Design the threaded member for a spring-steel cage that snaps into a 12.3 mm square hole. It lies loose in the cage and takes an M8 screw, thread 6H.

Datum is the centre of the cage floor's upper face, Z toward the screw. Two side walls, 14 long, stand 15.0 apart at the floor and lean out 8 degrees. Across the other direction, four stops have inner faces 15.5 apart; each is 2.3 wide, centred 5.55 from the middle, and 2.7 high. Walls and stops meet the floor in R0.75 bends. Two shoulders cover the sides at Z 6.7, 11 apart; the plate lies on top of them.

The member must shift 0.3 any way across Z, yet not spin under 0.5 N m. It pulls against the shoulders with 9,000 N. Keep it under 7.5 g. Feeding is automatic, and condensation occurs. We use 2,000,000 a year.

At two million a year, with a modest thread load, I cold form this from C10C wire, pierce and tap it, then zinc plate it.

A square block uses the walls and stops to keep from turning. At 14.4 mm it has 0.55 mm to the stops each way, and overlaps the plate's hole by 1.05 mm a side, of which the 0.2 mm edge radius leaves 0.85 to bear. Any smaller and the seat pressure climbs quickly.

Thickness is 5.5 mm, leaving 1.2 mm of lift under the shoulders. Countersinks 9 mm wide guide the screw in and leave 4.5 mm of thread: 9,000 N over about 98 mm² is 92 MPa in shear. A 6.8 mm block would weigh over 8 g.

Corners are R0.8, since cold forming doesn't fill sharp ones. Both faces are crowned toward the corners and countersunk alike, so the feeder can deliver it either way up.

The model, in CadQuery:

```python
"""Nut."""

import math
import cadquery as cq

NUT_W, NUT_H = 14.4, 5.5
NUT_CORNER_R, NUT_EDGE_R = 0.8, 0.2
FACE_D, CROWN_R, CROWN_ANGLE = 17, 5, 20  # the flat of each face, and its rounding toward the corners
THREAD_D = 8
SINK_D = 9

# Crowned on both faces, so that it can be fed either way up
crown_w = CROWN_R * math.sin(math.radians(CROWN_ANGLE))
crown_h = CROWN_R * (1 - math.cos(math.radians(CROWN_ANGLE)))
crowned = (
    cq.Workplane("XZ")
    .moveTo(THREAD_D / 2, NUT_H / 2)
    .lineTo(THREAD_D / 2, (SINK_D - THREAD_D) / 2)
    .lineTo(SINK_D / 2, 0)
    .lineTo(FACE_D / 2, 0)
    .tangentArcPoint((crown_w, crown_h), relative=True)
    .lineTo(FACE_D / 2 + crown_w, NUT_H / 2)
    .close()
    .revolve(360, (0, 0, 0), (0, 1, 0))
    .mirror("XY", (0, 0, NUT_H / 2), union=True)
)

square = cq.Workplane("XY").rect(NUT_W, NUT_W).extrude(NUT_H).edges("|Z").fillet(NUT_CORNER_R)

# The outline of both faces, without the bore and the edge of the flat
nut = (
    crowned.intersect(square)
    .edges("not |Z")
    .filter(lambda e: max(abs(e.Center().x), abs(e.Center().y)) > NUT_W / 2 - NUT_CORNER_R)
    .fillet(NUT_EDGE_R)
)

result = nut
```
